Inside the lifting strut of a robot's arm, a long steel tube turns at up to 680 rpm. A fixed outer cover has to keep hands, cables and dirt away from it.

Heights are measured from the floor of the seat in the strut's gear head:
- The seat is a 26.1 mm bore, 10 mm deep.
- The turning tube is 22 mm in diameter and ends at 252 mm. A nut 25.5 mm across turns with it from there up.
- A separate nose, bored 26.1 mm, slips over the cover's top from 242 mm up. Two M3 set screws grip at 246.5 mm.
- A motor housing alongside comes within 19 mm of the axis.

The cover carries no thrust, only knocks. It is used outdoors. Build 30 a year.

Seat and nose are both bored 26.1 mm, so one plain tube of 26 mm can serve both ends. That size exists as drawn tube. The part then needs only sawing to length, with no turning.

A wall of 1.5 mm gives a 23 mm bore and leaves 0.5 mm all round the turning tube. The wall also has to bear the points of the nose's set screws, which a thinner one would do less well.

The length is 251 mm. The lower 10 mm are bonded into the seat. The top ends 1 mm short of the turning nut, which is wider than the bore and would otherwise rub on the edge. The nose overlaps the last 9 mm, and its screws grip 4.5 mm below the end.

Aluminium 6061 is light and can be anodised against weather. Stronger material would bring nothing, as the thrust runs through the steel tube inside.

CAD program (CadQuery, mm):

```python
"""Strut sheath. The strut's outer tube, which stands still. z runs up along it, and the floor of its seat is at z = 60."""

import cadquery as cq

SHEATH_D = 26
SHEATH_WALL = 1.5
SHEATH_SEAT = (60, 70)
TUBE_TOP = 312

result = (
    cq.Workplane("XY", origin=(0, 0, SHEATH_SEAT[0]))
    .circle(SHEATH_D / 2)
    .circle(SHEATH_D / 2 - SHEATH_WALL)
    .extrude(TUBE_TOP - 1 - SHEATH_SEAT[0])
)
```
